We need the piece that joins each end of a pool cleaner's rear brush to its track wheel; 80,000 a year. All distances run outward from the end of the brush tube.

- Tube: PVC, 40 mm outside, 36 mm bore. Two keys, 3 wide and 1.6 high, run along the bore. At 90° to them are two 6 mm cross holes, 17 mm in from the end.
- A rubber sleeve, 44.4 mm across, covers the tube and must not creep off it.
- Bearing: a fixed acetal bushing, 23.3 mm bore, narrowing outward to 22.7 mm, from 6.5 to 33.3 mm.
- Wheel: a hexagon socket, 19.1 mm across flats, narrowing outward to 18.7 mm, its corners rounded 1.3 mm, from 34 to 53 mm, then a 2.5 mm web with a 4.5 mm hole. The wheel must come off for service.

The brush carries one track's torque to the other: 5.5 N m at peak, reversing, at 50 rpm in chlorinated water.

One piece has to take torque from a hexagon, run in a bushing and grip a tube. At this volume it is injection moulded. ASA is chosen because acetal on acetal wears badly.

A spigot reaches 22 mm into the tube, with slots for both keys. At 5.5 N m each key carries 5,500 / (2 × 17.2) = 160 N. The slots narrow for draft from 3.6 to 3.1 mm at the flange, so the straight keys bear mainly there. Counting on a quarter of the 22 mm, and 1.5 mm of height, that is 160 / (1.5 × 5.5) = 19 MPa; ASA yields at about 45 MPa. Four slits free a pair of tongues, whose 0.6 mm barbs snap into the cross holes. A 52 mm flange stops the rubber sleeve. The spigot's root radius lies in a groove, so the tube still seats flat.

The journal is 23 mm, tapering slightly for draft, and hollow to keep the wall even. The hexagon is cored by six 3.8 mm holes for the same reason. Its edges are rounded 1.4 mm to clear the corners of the socket. A pilot hole in its end takes a 3.9 mm thread-forming screw, which holds the wheel.

The model, in build123d:

```python
"""Rear adapter."""

from functools import cache
from math import acos, atan2, cos, degrees, radians, sin, sqrt, tan
from build123d import *

WALL = 2.5
DRAFT = 1
FIT_DRAFT = 0.6  # on bores, journals, ribs and teeth
SCREW_PILOT = 3.1
BOSS_D = 8
BARB = 0.6
ROUND, RIB_ROUND = 1.3, 0.7  # inside corners of mouldings: half a wall between walls, a quarter at the roots of ribs and teeth
SIDES = (-1, 1)
WHEEL_X = 174
TUBE_D, TUBE_WALL, TUBE_KEY = 40, 2, (3, 1.6)  # two keys run along its bore
REAR_BRUSH_L = 280
PLUG_L, PLUG_FLANGE_D, PLUG_FLANGE_T = 22, 52, 5
CATCH_AT = 17
REAR_JOURNAL = 23
REAR_HEX = 19


def slope(angle):
    return tan(radians(angle))


def polar(radius, angle, z=0):
    return Vector(radius * cos(radians(angle)), radius * sin(radians(angle)), z)


def rect(u0, v0, u1, v1, radius=0):
    (u0, u1), (v0, v1) = sorted((u0, u1)), sorted((v0, v1))
    return [(u0, v0, radius), (u1, v0, radius), (u1, v1, radius), (u0, v1, radius)]


def hexagon(across_flats, u=0, v=0, turn=0):
    return [(u + p.X, v + p.Y) for p in (polar(across_flats / sqrt(3), turn + 60 * k) for k in range(6))]


def outline(corners, inset=0, z=0, plane=Plane.XY):
    """A closed sketch through corners (u, v, radius), drawn in by inset (one value, or one for each side)."""
    points, count = [Vector(c[0], c[1], z) for c in corners], len(corners)
    hand = 1 if sum(a.cross(b).Z for a, b in zip(points, points[1:] + points[:1])) > 0 else -1
    insets = inset if isinstance(inset, (list, tuple)) else [inset] * count
    ways = [(points[(k + 1) % count] - points[k]).normalized() for k in range(count)]
    edges, ends = [], []
    for k, corner in enumerate(corners):
        before, after = ways[k - 1], ways[k]
        turn = before.cross(after).Z
        point = points[k] + (after * insets[k - 1] - before * insets[k]) * (hand / turn)
        radius = corner[2] if len(corner) > 2 else 0
        if radius:
            radius = max(radius - (insets[k - 1] + insets[k]) / 2 * (hand if turn > 0 else -hand), 0.2)
        half = acos(before.dot(after)) / 2
        middle = point + (after - before).normalized() * (radius / cos(half) - radius)
        ends.append((point - before * radius * tan(half), middle if radius else None, point + after * radius * tan(half)))
    for k, (start, middle, end) in enumerate(ends):
        if middle is not None:
            edges.append(Edge.make_three_point_arc(start, middle, end))
        edges.append(Edge.make_line(end, ends[(k + 1) % count][0]))
    return plane * Wire(edges)


def between(low, high):
    """The face that joins an edge of one sketch to its twin in the next: flat or conical where it can be."""
    a, b, c, d = low @ 0, low @ 1, high @ 1, high @ 0
    if low.geom_type == GeomType.LINE and abs((b - a).cross(d - a).normalized().dot(c - a)) < 1e-7:
        return Face(Wire.make_polygon([a, b, c, d]))
    if low.geom_type == GeomType.CIRCLE:
        axis, angle = Axis(low.arc_center, (a - low.arc_center).cross(low % 0)), degrees(low.length / low.radius)
        coaxial = (high.arc_center - low.arc_center).cross(axis.direction).length < 1e-7
        if coaxial and abs(degrees(high.length / high.radius) - angle) < 1e-7 and (low % 0).cross(high % 0).length < 1e-7:
            return Face.revolve(Edge.make_line(a, d), angle, axis)
    return Face.make_surface_from_curves(low, high)


def ruled(*sketches):
    """A loft that runs straight from sketch to sketch."""
    edges = [sketch.edges() for sketch in sketches]
    if len(edges[0]) == 1:
        return Solid.make_loft(list(sketches), ruled=True)
    sides = [between(*pair) for low, high in zip(edges, edges[1:]) for pair in zip(low, high)]
    return Solid(Shell([Face(sketches[0]), *sides, Face(sketches[-1])]))


def pad(corners, z0, z1, draft=DRAFT, inset=0, plane=Plane.XY):
    """A sketch extruded from z0 to z1, narrowing by the draft."""
    return ruled(outline(corners, inset, z0, plane), outline(corners, inset + abs(z1 - z0) * slope(draft), z1, plane))


def block(x0, y0, z0, x1, y1, z1):
    return pad(rect(x0, y0, x1, y1), z0, z1, 0)


def spun(profile, u=0, v=0, plane=Plane.XY):
    """A profile of (radius, height), with a third size where the corner is rounded, revolved about the plane's normal through (u, v)."""
    plain = all(len(corner) == 2 for corner in profile)
    sketch = Face(Wire.make_polygon([(r, 0, z) for r, z in profile]) if plain else outline(profile, plane=Plane.XZ))
    return plane * (Pos(u, v) * Solid.revolve(sketch, 360, Axis.Z))


def peg(u, v, d, z0, z1, draft=FIT_DRAFT, plane=Plane.XY):
    """A round boss or hole, d across at z0, narrowing by the draft toward z1."""
    return spun([(0, z0), (d / 2, z0), (d / 2 - abs(z1 - z0) * slope(draft), z1), (0, z1)], u, v, plane)


def rib(a, b, thick, z0, z1, draft=FIT_DRAFT, plane=Plane.XY):
    """A drafted rib from a to b, thick at its root z0."""
    side = polar(thick / 2, degrees(atan2(b[1] - a[1], b[0] - a[0])) + 90)
    return pad([(p[0] + s * side.X, p[1] + s * side.Y) for p, s in ((a, -1), (b, -1), (b, 1), (a, 1))], z0, z1, draft, plane=plane)


def creases(shape, where=lambda point: True, inside=True):
    """The sharp inside (or outside) edges of a shape whose middles lie where asked."""
    meeting, found = {}, []
    for face in shape.faces():
        for edge in face.edges():
            meeting.setdefault(edge, []).append((face, edge))
    for edge, sides in meeting.items():
        if len(sides) == 2 and where(point := edge @ 0.5):
            first, second = (face.normal_at(point) for face, _ in sides)
            if first.get_angle(second) > 30 and (first.cross(second).dot(sides[0][1] % 0.5) < 0) == inside:
                found.append(edge)
    return found


def pilot(u, v, mouth, end, d=SCREW_PILOT, plane=Plane.XY):
    """The hole for a thread-forming screw."""
    return peg(u, v, d + 0.1, mouth, end, 0.55, plane)


def turned(shape, count, start=0):
    """A circular pattern about z."""
    return [Rot(0, 0, start + 360 * k / count) * shape for k in range(count)]


REAR_SEAT = 19  # the depth of the rear wheel's hexagon


def brush_plug(journal, journal_end, hex_flats=0, hex_end=0):
    """A hollow plug for the tube's end (z = 0), with its flange, journal and, if it is driven, hexagon."""
    bore, taper, r = TUBE_D / 2 - TUBE_WALL, slope(FIT_DRAFT), journal / 2
    flange, shoulder, tip = PLUG_FLANGE_D / 2, PLUG_FLANGE_T + 0.3, r - (journal_end - PLUG_FLANGE_T) * taper
    relief = 0.8  # the spigot's root radius lies in a groove, so that the tube seats on the flange
    with BuildPart() as plug:
        add(spun([(bore - WALL, -PLUG_L), (bore - 0.7, -PLUG_L), (bore - PLUG_L * taper - 0.05, 1 - PLUG_L),
                  (bore - 0.04, relief, RIB_ROUND), (bore + 1.1, relief, 0.5), (bore + 1.4, 0), (flange, 0), (flange - 0.2, PLUG_FLANGE_T),
                  (flange - WALL, PLUG_FLANGE_T), (flange - WALL - 0.2, WALL, ROUND), (bore + 3, WALL),
                  (r + 3, shoulder), (r, shoulder, RIB_ROUND), (tip, journal_end), (0, journal_end),
                  (0, journal_end - WALL), (tip - 2.8, journal_end - WALL, ROUND), (r - 2.7, shoulder - WALL),
                  (r + 1, shoulder - WALL), (bore - WALL - PLUG_L * taper, relief, ROUND)]))
        add(turned(rib((bore - WALL - 1, 0), (bore + 1, 0), TUBE_KEY[0] + 0.6, -PLUG_L, 0), 2), mode=Mode.SUBTRACT)  # slots for the tube's keys
        add([rib((s * 5, -bore), (s * 5, bore), 2, -PLUG_L, 0) for s in SIDES], mode=Mode.SUBTRACT)  # they free two tongues
        barb = [(bore - 1, 2 - CATCH_AT), (bore + BARB, 2 - CATCH_AT), (bore + BARB, 1.2 - CATCH_AT), (bore - 1, -3.5 - CATCH_AT)]
        add(turned(pad(barb, -2, 2, 0, plane=Plane.YZ), 2))
        add(turned(block(-3, bore - 1, 0, 3, bore + 2, relief + 0.5), 2))  # no groove over the barbs, whose slides draw out along the flange
        if hex_flats:
            add(pad(hexagon(hex_flats), journal_end, hex_end, FIT_DRAFT))
            if hex_flats > 2 * BOSS_D:
                fillet(creases(plug.part, lambda p: p.Z > journal_end + 1, inside=False), ROUND + 0.1)  # it clears the radii of the wheel's socket
                add(turned(peg(6.3, 0, 3.8, hex_end, journal_end), 6), mode=Mode.SUBTRACT)  # coring
            add(pilot(0, 0, hex_end, journal_end - 1), mode=Mode.SUBTRACT)
    return plug.part


@cache
def make_rear_adapter():
    start = REAR_BRUSH_L / 2
    return brush_plug(REAR_JOURNAL, WHEEL_X - start, REAR_HEX, WHEEL_X + REAR_SEAT - start)


result = make_rear_adapter()
```
